Design the fixed anchor for the lower run of a robot's cable chain. The chain loops behind the mast; as the lift rises, its bend rolls up toward this end, so the last link must stay upright and not swing.

The anchor stands on a 3 mm plate with two 4.5 mm holes. From the front hole, the second is 20 mm to the rear and the plate ends at 28. The link's two M4 pins lie 50 to the rear, the lower 24 above the plate and the upper one pitch of 22 higher and 0.7 further forward, as the chain leans a little there. The link's side face is 15 to the left of the holes. A 13 mm bundle of wires also rises on that side, 9 behind the datum, and must be held 36 above the plate before it turns over into the chain.

Allow 30 N from the chain. Two a year, indoors.

One screw would let the link turn, so this anchor takes both pins. That sets its height: the upper pin lies about 46 mm up, and with 12 mm of metal above it the upright becomes 58 mm high. It is 68 mm long, which leaves 12 mm behind the pins.

I fold it from 3.04 mm 5052-H32 after laser cutting. The 24 mm flat leg takes the plate's two M4 screws, and the upright's face lies 15 mm beside them, against the link.

The wires get a cable tie. Two slots of 3 x 6 mm, 16 mm apart between centres, stand just either side of the 13 mm bundle, so the tie draws it flat against the upright and the chain's movement doesn't tug at the wires below. The pins hang only 22 mm past the plate, so 30 N is a light load for this section.

The part in CadQuery (millimetres):

```python
"""Low chain bracket, drawn upside down: z = 0 is the face that stands on the plate, and the upright runs toward -z.
x = 0 is the face against the link, y runs to the rear, and the front hole, the brief's datum, lies at x = 15, y = 6."""

import cadquery as cq

PLATE = 3.04
CLEAR = {3: 3.4, 4: 4.5, 5: 5.5, 6: 6.6}
MAST_Y = -102
BLOCK_H = 38.1
SANDWICH = BLOCK_H + 2 * PLATE
BUFFER_H = 6.35
TIER = SANDWICH + BUFFER_H
HEAD_TOP = 769
HEAD_Z = [HEAD_TOP - SANDWICH + k * TIER for k in range(4)]
BRACKET_W = 24
BRACKET_REACH = 15
BRACKET_BOLTS = (6, 26)
BRACKET_EYE = (122, 20)
LOW_BRACKET_L = 68
LOW_BRACKET_H = 58
LOW_BRACKET_TIE = (15, 36)
LINK_PITCH = 22
LINK_W = 22
TOP_BRACKET, LOW_BRACKET = (-20, 8), (30, 84)  # places of the brackets at the chain's moving end and at this fixed end
REAR_PATH = [
    (TOP_BRACKET[0] + LINK_W / 2, MAST_Y + TOP_BRACKET[1] + BRACKET_EYE[0], HEAD_Z[3] + SANDWICH + BRACKET_EYE[1]), (-3, 48, 890), (12, 78, 810), (29, 124, 656),
    (44, 176, 480), (51, 197, 370), (57, 204, 273), (59, 195, 188), (59, 160, 134), (50, 112, 144), (38, 88, 215), (30, 70, 380), (38, 58, 540), (42, 43, 700),
    (LOW_BRACKET[0] + LINK_W / 2, 38, 793)]  # long enough to keep its bend under the fixed end at full lift
TIE_SLOT = (3, 6)
LOOM_D = 13


def link_pins(path):
    line = cq.Edge.makeSpline([cq.Vector(*p) for p in path])
    count = round(line.Length() / LINK_PITCH)
    return [line.positionAt(k / count) for k in range(count + 1)]


def beyond(a, b):
    """The pin that follows a and b in a straight run."""
    return cq.Vector(b.x, 2 * b.y - a.y, 2 * b.z - a.z)


FIXED_PINS = [cq.Vector(*REAR_PATH[-1]), beyond(*link_pins(REAR_PATH)[-2:])]
length = LOW_BRACKET_L
high = LOW_BRACKET_H
eyes = [(p.y - MAST_Y - LOW_BRACKET[1], p.z - HEAD_TOP) for p in FIXED_PINS]
ties = [LOW_BRACKET_TIE]

bracket = (
    cq.Workplane("XZ")
    .polyline([(BRACKET_W, 0), (0, 0), (0, -high), (PLATE, -high), (PLATE, -PLATE), (BRACKET_W, -PLATE)])
    .close()
    .extrude(-length)
    .edges(cq.selectors.NearestToPointSelector((PLATE, length / 2, -PLATE)))
    .fillet(PLATE)
    .edges(cq.selectors.NearestToPointSelector((0, length / 2, 0)))
    .fillet(2 * PLATE)
)

bolts = (
    cq.Workplane("XY")
    .pushPoints([(BRACKET_REACH, y) for y in BRACKET_BOLTS])
    .circle(CLEAR[4] / 2)
    .extrude(-PLATE)
)
bracket = bracket.cut(bolts)

pins = (
    cq.Workplane("YZ")
    .pushPoints([(y, -z) for y, z in eyes])
    .circle(CLEAR[4] / 2)
    .extrude(PLATE)
)
bracket = bracket.cut(pins)

for y, z in ties:
    slots = (
        cq.Workplane("YZ")
        .center(y, -z)
        .rarray(LOOM_D + TIE_SLOT[0], 1, 2, 1)
        .rect(*TIE_SLOT)
        .extrude(PLATE)
        .edges("|X")
        .fillet(0.5)
    )
    bracket = bracket.cut(slots)

result = bracket
```
